- Shows a drone's blue status light on its nose, as a small bright bar that can be seen from the front.
- Datum: centre of a slot in the nose panel, on its outer face. The slot is 10.1 x 4.5 with corners of 1; the wall is 1.6 thick.
- The lamp is a 5 mm round LED on the same axis. It ends 3.8 behind the outer face and isn't attached to this part.
- Behind the wall there is free room 27 wide and 15 high.
- It's put in from behind, before the lamp. It must not fall out forward, and carries no load.
- Outdoors, 3,000 a year.

A milky blue plug that carries the lamp's light through the wall is all this needs. I mould it in a light-scattering grade of PC, which stands knocks on the nose. The tool needs no polish, since the plug scatters the light all through anyway. Clear PC would show the 5 mm lamp as a dot, with 2.5 mm dark at each end of the bar; the milky grade spreads the light to the ends, though they stay dimmer than the middle.

The front is 10 x 4.4 mm, 0.05 mm a side smaller than the slot, so little light leaks round it. It stands 0.3 mm proud, which lets it be seen a little from the side as well.

Behind the wall it widens to a 13 x 7.4 mm flange, 1.5 mm thick. The 1.45 mm lap all round stops it from going through and gives the adhesive a face away from the visible edge. The flange ends 3.1 mm behind the outer face, so 0.7 mm remains to the lamp and the two never press on each other.

CAD program (OpenSCAD, mm):

```openscad
// Light bar.

$fn = 96;

WALL = 1.6;
LIGHT_BAR = [10, 4.4];
FLANGE = 1.5;   // thickness of the flange, and its margin around the bar
PROUD = 0.3;    // how far the bar stands above z = 0
eps = 0.01;

// A rectangle with round corners.
module pad(w, h, r) {
    offset(r) square([w - 2 * r, h - 2 * r], center = true);
}

union() {
    translate([0, 0, -WALL - FLANGE])
        linear_extrude(FLANGE)
            pad(LIGHT_BAR[0] + 2 * FLANGE, LIGHT_BAR[1] + 2 * FLANGE, 1.5);
    translate([0, 0, -WALL - eps])
        linear_extrude(WALL + PROUD + eps)
            pad(LIGHT_BAR[0], LIGHT_BAR[1], 1);
}
```
